- Holds a transformer's high-voltage leads where they rise past the earthed upper yoke clamp.
- Datum: the clamp flange's top, mid-length, on its bolt line; y points to the tank's rear wall, at y = 101.
- M8 bolts at x = -235, -35 and 235. The flange ends at y = 19.5. An insulating sheet ends at y = -20; the part may butt on it.
- Three bundles of six 5 mm leads rise at x = -120, 100 and 270, y = 58.
- Three 6.8 mm line leads rise at x = -260, -60 and 140, y = 62; 75 kV impulse to earth.
- The leads hang in place already and come in from the rear. A wooden strip, 10 thick, then shuts them in with 4 x 30 wood screws at x = -200, 0 and 200.
- Oil, up to about 100 °C. 1,000 a year.

The leads can't be threaded through holes, so I use a board with notches open to the rear. Densified wood insulates in oil and holds wood screws in its edge.

The board is 590 x 86 x 20. It butts on the insulating sheet and reaches y = 66, which carries the leads well clear of the flange. With the 10 mm strip on, 25 mm stay free to the tank wall. Six 5 mm leads pack into a 15 mm circle, so their notches are 16 wide; the line leads get 8. That leaves room for a wrap of paper. Each notch is as deep as it is wide, with a round bottom, and its edges are chamfered 1.5 to spare the leads' paper.

From a line lead to the nearest bolt's washer there are about 55 mm of wood. The flange's edge is nearer: about 39 mm along the board's underside. At 75 kV that is 1.9 kV/mm, which clean wood in oil bears. Pilot holes, 3 x 23, keep the edge from splitting.

The model, in build123d:

```python
"""HV cleat. Its rear edge lies on y = 0 and its mid-thickness on z = 0: 66 behind and 10 above the brief's datum."""

from build123d import *

CLEAR = {4: 4.5, 5: 5.5, 6: 6.6, 8: 9, 10: 11, 12: 13, 16: 17.5, 20: 21}
EDGE = 0.5
PAD_T = 2  # pressboard washers and liners
HV_PITCH = 200
HV_XS = [(k - 1) * HV_PITCH for k in range(3)]
PACKETS = [(145, 45), (130, 78), (110, 105), (85, 126), (55, 141)]  # strip width, depth over that step
CORE_D = PACKETS[-1][1]
WOOD_T = 20
CLAMP_GAUGE = 25.5
CLAMP_Y = CORE_D / 2 + PAD_T
ROD_Y = CLAMP_Y + CLAMP_GAUGE
CLEAT_IN_Y, CLEAT_BOLT_X = 78, 235
HV_CLEAT_L, HV_CLEAT_OUT_Y, HV_KEEPER_SCREW_XS = 590, 164, HV_XS  # the keeper's screws stand 60 or more from the leads, centre to centre
TAP_SEAT_XS, TAP_SEAT_D, LINE_SEAT_D, LINE_SEAT_OFF, LEAD_SEAT_EDGE = (-120, 100, 270), 16, 8, 60, 1.5
LINE_SEAT_XS = [x - LINE_SEAT_OFF for x in HV_XS]
HV_CLEAT_SEATS = [(x, TAP_SEAT_D) for x in TAP_SEAT_XS] + [(x, LINE_SEAT_D) for x in LINE_SEAT_XS]
BEAM_XS = (-35, CLEAT_BOLT_X)
CLEAT_BOLT_XS = (-CLEAT_BOLT_X, *BEAM_XS)
SHORT_PILOT_L = 23
PILOT_D = 3
TO_REAR = Rot(X=-90)


def lead_board(start, end, width, seats, screw_xs):
    """A board whose edge lies on y = 0, with pilot holes in it for a keeper, and a round-bottomed notch for each seat, (x, diameter)."""
    with BuildPart() as board:
        with BuildSketch():
            with Locations((start, 0)):
                Rectangle(end - start, width, align=(Align.MIN, Align.MAX))
            for x, diameter in seats:
                with Locations((x, 0)):
                    SlotOverall(2 * diameter, diameter, rotation=90, mode=Mode.SUBTRACT)
        extrude(amount=WOOD_T / 2, both=True)
        for x, diameter in seats:
            notch = board.edges().filter_by(lambda edge: diameter / 2 < (edge.center() - (x, 0, edge.center().Z)).length < diameter + EDGE)
            chamfer(notch.filter_by(Plane.XY), LEAD_SEAT_EDGE)
        with Locations(*[Pos(X=x) * TO_REAR for x in screw_xs]):
            Hole(PILOT_D / 2, SHORT_PILOT_L)
    return board.part


with BuildPart() as cleat:
    add(lead_board(-HV_CLEAT_L / 2, HV_CLEAT_L / 2, HV_CLEAT_OUT_Y - CLEAT_IN_Y, HV_CLEAT_SEATS, HV_KEEPER_SCREW_XS))
    with Locations(*[(x, ROD_Y - HV_CLEAT_OUT_Y) for x in CLEAT_BOLT_XS]):
        Hole(CLEAR[8] / 2)

result = cleat.part
```
